Two plates of a compact gearmotor chassis must stand parallel, 17 mm apart. Four of these parts hold them.
1. The front plate is 4 mm thick with 7 mm through holes. The rear plate has 7 mm recesses, 4.5 mm deep, facing them.
2. An M4 screw runs through both plates and each part into the housing ahead, and clamps the stack with about 2,000 N.
3. The chassis must hold together on the bench before those screws are in.
4. A screw drive pulls the rear plate backward, off centre; the most loaded of the four screws takes up to 760 N.
5. The surroundings are dry. Weight counts. We need 240 a year.

The most loaded screw's 760 N is well below its 2,000 N clamp, so the pillar stays in compression and aluminium is enough. It is turned from 6061-T6 bar and drilled 4.5 mm through for the screw.

The two shoulders, 17 mm apart, set the plates' distance, so they are the length to hold closely. A 9 mm body on 7 mm spigots gives each shoulder π/4 x (9² - 7²) = 25 mm², which bears 80 MPa under the 2,000 N clamp.

The spigots are 7.02 mm across, a light press in both plates, and that keeps the chassis together on the bench. Each is 3.5 mm long: half a millimetre short of the front plate's far side and 1 mm short of the rear recess's floor, so that only the shoulders seat.

CAD program (CadQuery, mm):

```python
"""Pillar."""

import cadquery as cq

STROKE = 18
TIGHT = 0.02
CLEAR = {2: 2.4, 3: 3.4, 4: 4.5, 5: 5.5, 6: 6.6}
PLATE_END = 70
STOP_Z = 64
PILLAR_D = 9
PILLAR_SPIGOT_D = 7
PILLAR_SPIGOT_L = 3.5
ARM_T = 5
CARRIER_Z = STOP_Z + STROKE + ARM_T

PILLAR_L = CARRIER_Z - PLATE_END

spigots = (
    cq.Workplane("XY", origin=(0, 0, -PILLAR_SPIGOT_L))
    .circle((PILLAR_SPIGOT_D + TIGHT) / 2)
    .extrude(PILLAR_L + 2 * PILLAR_SPIGOT_L)
    .faces("<Z or >Z")
    .edges()
    .chamfer(0.3)
)

result = (
    cq.Workplane("XY")
    .circle(PILLAR_D / 2)
    .extrude(PILLAR_L)
    .union(spigots)
    .faces(">Z")
    .workplane(origin=(0, 0, 0))
    .hole(CLEAR[4])
)
```
